One of the soft hoses on our dispenser needs a holder where it runs down in front of a sheet-metal beam. The hose is silicone, 4 mm outside with a 2 mm bore, and must not be choked. It should press in and pull out by hand, because it's changed between jobs.

Use the beam's front face as z = 0, pointing away from the beam, with the origin on a 2.2 mm hole through its 1.5 mm sheet. The hose passes straight down in front of this hole, with its centre about 8 mm off the beam. Other hoses run 25 mm to each side. An M2 x 6 cap screw from behind is available. The only load is a tug on the hose, a few newtons. It's wiped with cleaning agents. 100 a year.

At 100 a year, a small block milled from 6061 bar is simple and stands wiping. It measures 10 x 10 mm on the beam and 11 mm deep, well clear of the hoses beside it.

A vertical slot, open to the front, takes the hose. It is 3.6 mm wide, so it squeezes the 4 mm hose by 0.4 mm: enough to hold it, while the 2 mm bore stays open. At 5 mm deep, the slot swallows the whole hose and puts its centre 8.5 mm off the beam. The cheeks are 3.2 mm thick.

Behind the slot, 6 mm of metal is tapped M2 from the back. The screw passes the 1.5 mm sheet and enters 4.5 mm, so its tip stays 1.5 mm short of the hose. With the screw behind the beam, nothing in front gets in the way of a hose change.

The part in build123d (millimetres):

```python
"""Line guide."""

from build123d import *

TUBE_D = 4
GUIDE = (10, 11, 10)
GUIDE_SLOT = (TUBE_D - 0.4, 5)
ABOVE, BELOW = (Align.CENTER, Align.CENTER, Align.MIN), (Align.CENTER, Align.CENTER, Align.MAX)
UP = (0, 0, 1)
DOWN = (0, 0, -1)
RIGHT = (1, 0, 0)
FORE = (0, -1, 0)


def at(x, y, z, way=UP, across=None):
    """A place whose z points the given way."""
    return Location(Plane((x, y, z), x_dir=across or (FORE if way[0] else RIGHT), z_dir=way))


def block(xs, ys, zs, mode=Mode.ADD):
    with Locations((min(xs), min(ys), min(zs))):
        Box(abs(xs[1] - xs[0]), abs(ys[1] - ys[0]), abs(zs[1] - zs[0]), align=Align.MIN, mode=mode)


def holes(places, d, depth):
    """Holes sunk against the z of each place."""
    with Locations(*places):
        Cylinder(d / 2, depth, align=BELOW, mode=Mode.SUBTRACT)


wide, deep, high = GUIDE
with BuildPart() as guide:
    Box(wide, high, deep, align=ABOVE)
    block((-GUIDE_SLOT[0] / 2, GUIDE_SLOT[0] / 2), (-high, high), (deep - GUIDE_SLOT[1], deep), Mode.SUBTRACT)
    holes([at(0, 0, 0, DOWN)], 2, deep - GUIDE_SLOT[1])

result = guide.part
```
